After assembly, our balancing robot gets a last fine correction of its side balance. For that we want small weights that can be added or left off one at a time; two a year.

They sit on an M5 x 25 screw that enters a threaded plate 4 mm thick. Datum is the plate's outer face, 57 mm from the machine's mid-plane. The screw points inwards, and its tip may not pass more than 1 mm beyond the plate. The edge of a post lies 11 mm from the screw's axis. Each weight should shift the balance by roughly 0.4 to 0.5 kg mm. The only load is the screw's clamping.

The screw's length sets the stack: 25 mm less 4 of plate and 1 of tip leaves 20 mm, so two weights are 10 mm long each. With both fitted the screw is just filled; for each one left off, an aluminium spacer of 8 mm diameter, 5.3 mm bore and 10 mm length goes under the head in its place. It weighs 0.8 g, so swapping it for a weight still shifts the balance by about 0.4 kg mm at the plate and 0.45 further out. Don't fit a shorter screw instead, as its own weight counts too: an M5 x 16 with a 1 mm washer would make the outer step about 0.57 kg mm. Don't fill the gap with washers either: 10 mm of steel M5 washers weigh about 4.4 g, and would cut the step to about 0.2 kg mm.

A plain steel bush of 12 mm diameter with a 5.5 mm bore weighs 7 g. Centred 62 and 72 mm from the mid-plane, the two add 0.43 and 0.50 kg mm. Steel keeps them small: the 6 mm radius stays 5 mm clear of the post. They are turned from free-cutting bar and parted off, with 0.3 mm chamfers on all edges. This is a fine trim only, and larger errors have to be taken out elsewhere.

The model, in CadQuery:

```python
"""Trim weight."""

import cadquery as cq

CLEAR = {2: 2.4, 2.5: 2.9, 3: 3.4, 4: 4.5, 5: 5.5, 6: 6.6, 8: 8.4}
TRIM_D = 12
TRIM_L = 10


def bush(d, bore, length, edge=0.3):
    return (
        cq.Workplane("XY")
        .circle(d / 2)
        .circle(bore / 2)
        .extrude(length)
        .edges("%CIRCLE")
        .chamfer(edge)
    )


def make_trim_weight():
    return bush(TRIM_D, CLEAR[5], TRIM_L)


result = make_trim_weight()
```
